A toy quadcopter is switched on by a finger press through its roof. Design the button between the roof and a small switch on the board below.

Heights are from the roof's inner seat round the hole, up positive, all on one axis.
- Roof hole: 8.4 mm diameter; outer surface at +1.9 mm on the axis, sloping 2.5° down toward the tail.
- Flat seat round the hole: 10.7 mm diameter.
- Switch plunger: 2.2 mm diameter, top at −0.6 mm, travel 0.3 mm, 1.6 N.
- Switch case: 4.5 mm square, top at −1.6 mm.
- The button must be findable by touch and not fall out when the aircraft is upside down.
- It is set on the switch before the roof is lowered over it.
- Indoor and dry outdoor use; 60,000 a year.

The switch already has a spring, so the button only has to pass on 0.3 mm of travel and stay captive. I mould it in ABS as a hollow cap, parted under its flange, with no side actions.

The cap is 8 mm across, 0.2 mm clear of the hole all round. Its top is at +2.2 mm, so it stands 0.3 mm proud on its axis and ends about level with the sloping roof when pressed. A 0.3 mm dimple marks the middle for the finger.

A 10.2 mm flange, 0.9 mm thick, is wider than the hole by 0.9 mm a side and keeps the button in. It hangs 0.3 mm below the seat, so the button rests on the switch and not on the roof. A 2 mm boss meets the plunger at −0.6 mm. The hollow round the boss keeps the top about 1.2 mm thick and clears the switch case.

CAD program (FreeCAD, mm):

```python
"""Power button. z is up along its axis; the roof's inner seat, the brief's zero, lies at z = 37.4."""

import FreeCAD as App
import Part
from FreeCAD import Vector

BUTTON_D = 8
BUTTON_SEAT = 37.4
BUTTON_TOP = 39.6
SWITCH_TOP = 36.8
BUTTON_FLOAT = 0.3


def turned(profile):
    """A solid of revolution about z from (radius, z) corners."""
    points = [Vector(r, 0, z) for r, z in profile]
    face = Part.Face(Part.makePolygon(points + points[:1]))
    return face.revolve(Vector(0, 0, 0), Vector(0, 0, 1), 360)


r, collar, flange = BUTTON_D / 2, BUTTON_SEAT - BUTTON_FLOAT, BUTTON_SEAT - BUTTON_FLOAT - 0.9
part = turned([(0, BUTTON_TOP - 0.3), (0.8, BUTTON_TOP - 0.3), (1.3, BUTTON_TOP), (r - 0.5, BUTTON_TOP - 0.1), (r - 0.05, BUTTON_TOP - 0.4), (r, collar),
               (r + 1.1, collar), (r + 1.1, flange), (r - 1, flange), (r - 1.1, BUTTON_TOP - 1.2),
               (1.1, BUTTON_TOP - 1.2), (1, SWITCH_TOP), (0, SWITCH_TOP)])

result = part
Part.show(result)
```
